Design the floor of a square candle lantern. Heights are from its underside, distances from the lantern's axis.

- Four 0.5 mm nickel silver corner posts stand level with the underside. Their inner faces are 49.5 mm out, and each reaches from the corner to 36.5 mm. The floor ties them together.
- Glass panes, 2 mm thick, stand on the floor at the rear and both sides, with outer faces 48.75 mm out. The floor must stop their feet moving outwards.
- The front is the doorway, its top edge 152.5 mm up. The side panes enter there aslant, and the rear one through the right side, which is as high, before that is glazed. Both ways need 139.5 mm of height within 4 mm of each post. Elsewhere the sill may reach 15 mm.
- Hands pass over the sill.
- It carries a 150 g candle and must hold 80 ml of spilled wax.
- 500 a year, without dies or plating.

Wax, posts and glass all want an upturned edge, so the floor is a shallow pan of 0.5 mm nickel silver, laser cut and folded on the brake. It has no holes.

It is 98.9 mm wide outside, which leaves 0.05 mm for solder against each post. The edges are 12.5 mm high. Inside, 97.9 × 97.9 × 12 mm gives 115 ml, or about 108 ml with the panes standing in it. The candle stands in it too: one 50 mm wide takes 24 ml and leaves 84 ml, but one of 60 mm takes 34 ml and leaves only 74 ml. For 80 ml of wax the candle may be 54 mm wide at most. The corners have small reliefs and 0.2 mm gaps, which solder closes; the pan holds wax only once that is done.

The edges' inner faces lie 48.95 mm out, so the glass has 0.2 mm of play there.

The front edge is hemmed inwards to give hands a round sill. The hem raises it to 13.5 mm, which would leave only 139 mm for the glass, so it is 64 mm long and stops 4.5 mm short of each post.

The part in FreeCAD (millimetres):

```python
"""Floor pan."""

import FreeCAD as App
import Part
from FreeCAD import Vector

T = 0.5  # all sheet
BEND_R = 0.5  # inside every fold
GAP = 0.05  # solder in a lap
HEM = 2  # leg of the sill's hem
WIDTH = 100
FLOOR_EDGE = 12.5
SILL_HEM_L = 64
CORNER_GAP, RELIEF = 0.2, 1.5  # solder seals these corners, so the floor pan holds spilled wax; drawn open
FLOOR_W = WIDTH - 2 * (T + GAP)


def hem(edge, along, outward, length):
    """An inward hem; edge is the middle of the edge that takes it, on the outer face."""
    outer = BEND_R + T
    up = along.cross(outward)
    start = edge - outward * outer - along * (length / 2)

    def at(out, rise):
        return start + outward * out + up * rise

    profile = Part.Wire([
        Part.Arc(at(outer, 0), at(0, outer), at(-outer, 0)).toShape(),
        Part.makeLine(at(-outer, 0), at(-outer, -HEM)),
        Part.makeLine(at(-outer, -HEM), at(-BEND_R, -HEM)),
        Part.makeLine(at(-BEND_R, -HEM), at(-BEND_R, 0)),
        Part.Arc(at(-BEND_R, 0), at(0, BEND_R), at(BEND_R, 0)).toShape(),
        Part.makeLine(at(BEND_R, 0), at(outer, 0)),
    ])
    return Part.Face(profile).extrude(along * length)


def block(width, height, z, radius):
    """A square block with its bottom edges rounded."""
    box = Part.makeBox(width, width, height, Vector(-width / 2, -width / 2, z))
    bottom = [e for e in box.Edges if all(abs(v.Z - z) < 1e-6 for v in e.Vertexes)]
    return box.makeFillet(radius, bottom)


def corners(width, size, height):
    """Square blocks centred on the four corners."""
    return [
        Part.makeBox(2 * size, 2 * size, height, Vector(x - size, y - size, 0))
        for x in (-width / 2, width / 2)
        for y in (-width / 2, width / 2)
    ]


def pan(width, height, relief):
    """A square with its four edges turned up."""
    gaps = corners(width, T + CORNER_GAP, height)
    reliefs = corners(width, relief, RELIEF)
    shell = block(width, height, 0, BEND_R + T).cut(block(width - 2 * T, height, T, BEND_R))
    for tool in gaps + reliefs:
        shell = shell.cut(tool)
    return shell


result = pan(FLOOR_W, FLOOR_EDGE, RELIEF).fuse(
    hem(Vector(0, -FLOOR_W / 2, FLOOR_EDGE), Vector(-1, 0, 0), Vector(0, -1, 0), SILL_HEM_L)
).removeSplitter()
Part.show(result)
```
